A drone stands on two skids, each carried by two legs. One fitting joins each leg to its skid.

Take the crossing of the two tube axes as datum; they meet at 90°.

- Skid: carbon tube, 16 mm, running through. It is slid in last and may not be drilled.
- Leg: carbon tube, 20 mm outside and 18 inside, ending 18 mm above the datum. It has a 2.7 mm cross hole 28 mm above the datum, square to the skid.
- The leg leans 18.5° from vertical, across the skid. The ground is 14 mm below the skid's axis.
- Load: 66 N up from the ground in a hard landing.
- Both tubes come ground outside to h8: the skid up to 0.027 mm under size, the leg up to 0.033 mm. Both must be held firmly despite their tolerance, and be replaceable with hand tools.
- Grass, gravel and damp; 1,200 a year.

Both tubes fit within one 23 mm barrel, so I turn it from 6061-T6 bar, mill the cross features and anodise it.

One 1.5 mm slit runs from the skid's seat up through the leg's seat. The halves hinge on the 1.5 mm strap under the skid, so they close much further at the leg than at the skid. The fits allow for that: 0.02 mm of play on the skid and 0.2 mm on the leg. A pinch screw 10.5 mm up grips the skid first. The cross bolt through the leg then draws the halves onto it and also pins it.

The leg's seat is 18 mm deep, with a shoulder under the tube's end. The underside is rounded, about 9.5 mm below the skid's axis, so it stays clear of flat ground. Flats and counterbores seat the screw heads and the nut.

CAD program (FreeCAD, mm):

```python
"""Tee. The origin is where the tubes' axes cross; z runs up the leg, which leans 18.5 degrees in use, and y along the skid."""

import FreeCAD as App
import Part
from FreeCAD import Vector

M3, M25 = 3, 2.5
CLEAR = {M3: 3.2, M25: 2.7}
LEAD = 0.4  # chamfer at the mouths of the bores
TUBE_WALL, COLLAR_WALL, BORE_PLAY = 1, 1.5, 0.05  # for tubes that come ground outside
SLIT = 1.5
LUG_HALF = 5
STRUT_D = 20
LEG_R = STRUT_D / 2 + COLLAR_WALL
SKID_D = 16
TEE_H, TEE_FLOOR, TEE_RECESS = 36, 18, 13.5
TEE_SKID_PLAY, TEE_STRUT_PLAY = 0.02, 0.2
TEE_BOLT, TEE_PINCH, TEE_SEAT, TEE_FLAT, TEE_SPOT = 28, 10.5, 9, 11, 6.8


def facing(point, way):
    """A place whose z axis points out of the work, toward a screw's head, and whose x axis lies along the skid."""
    along = Vector(0, 1, 0)
    return App.Placement(point, App.Rotation(along, way.cross(along), way, "ZXY")).toMatrix()


def bore(d, depth, play=BORE_PLAY):
    """The room of a tube's seat that goes down from z = 0, with its lead-in."""
    r = (d + play) / 2
    points = [(0, 0), (0, -depth), (r, -depth), (r, -LEAD), (r + LEAD, 0), (0, 0)]
    profile = Part.Face(Part.makePolygon([Vector(x, 0, z) for x, z in points]))
    return profile.revolve(Vector(0, 0, 0), Vector(0, 0, 1), 360)


def pinch_hole(half=LUG_HALF):
    """The room of an M2.5 pinch screw whose head lies on z = 0: clear as far as the slit, tapped beyond."""
    clear = Part.makeCylinder(CLEAR[M25] / 2, half, Vector(0, 0, -half))
    tapped = Part.makeCylinder(M25 / 2, 4 * half, Vector(0, 0, -4 * half))
    return clear.fuse(tapped).removeSplitter()


TEE_STRAP = SKID_D / 2 + COLLAR_WALL

# the barrel ends in a strap round the skid
side = Part.makeBox(
    2 * LEG_R + 1, 2 * (LEG_R + 1), TEE_STRAP + TEE_H,
    Vector(-LEG_R - 0.5, -LEG_R - 1, -TEE_STRAP),
)
corners = [
    e for e in side.Edges
    if e.CenterOfMass.z < -TEE_STRAP + 0.01 and abs(e.CenterOfMass.x) > LEG_R and abs(e.CenterOfMass.y) < 0.01
]
side = side.makeFillet(LEG_R, corners)
tee = side.common(Part.makeCylinder(LEG_R, 3 * TEE_H, Vector(0, 0, -1.5 * TEE_H)))

# slit
tee = tee.cut(Part.makeBox(SLIT, 3 * LEG_R, TEE_H, Vector(-SLIT / 2, -1.5 * LEG_R, 0)))

# strut
top = facing(Vector(0, 0, TEE_H), Vector(0, 0, 1))
tee = tee.cut(bore(STRUT_D, TEE_H - TEE_FLOOR, TEE_STRUT_PLAY).transformed(top))
depth = TEE_H - TEE_RECESS
recess = Part.makeCylinder(STRUT_D / 2 - TUBE_WALL, depth, Vector(0, 0, -depth))
tee = tee.cut(recess.transformed(top))

# skid, with a lead-in at both mouths
r = (SKID_D + TEE_SKID_PLAY) / 2
points = [
    (-LEG_R, 0),
    (-LEG_R, r + LEAD),
    (-LEG_R + LEAD, r),
    (LEG_R - LEAD, r),
    (LEG_R, r + LEAD),
    (LEG_R, 0),
    (-LEG_R, 0),
]
profile = Part.Face(Part.makePolygon([Vector(0, y, z) for y, z in points]))
tee = tee.cut(profile.revolve(Vector(0, 0, 0), Vector(0, 1, 0), 360))

# bolt
for s in (-1, 1):
    place = facing(Vector(s * TEE_FLAT, 0, TEE_BOLT), Vector(s, 0, 0))
    hole = Part.makeCylinder(CLEAR[M25] / 2, TEE_FLAT, Vector(0, 0, -TEE_FLAT))
    tee = tee.cut(hole.transformed(place))
    tee = tee.cut(Part.makeCylinder(TEE_SPOT / 2, LEG_R).transformed(place))

# pinch screw
place = facing(Vector(-TEE_SEAT, 0, TEE_PINCH), Vector(-1, 0, 0))
tee = tee.cut(pinch_hole(TEE_SEAT).transformed(place))
tee = tee.cut(Part.makeCylinder(5 / 2, LEG_R).transformed(place))

result = tee
Part.show(result)
```
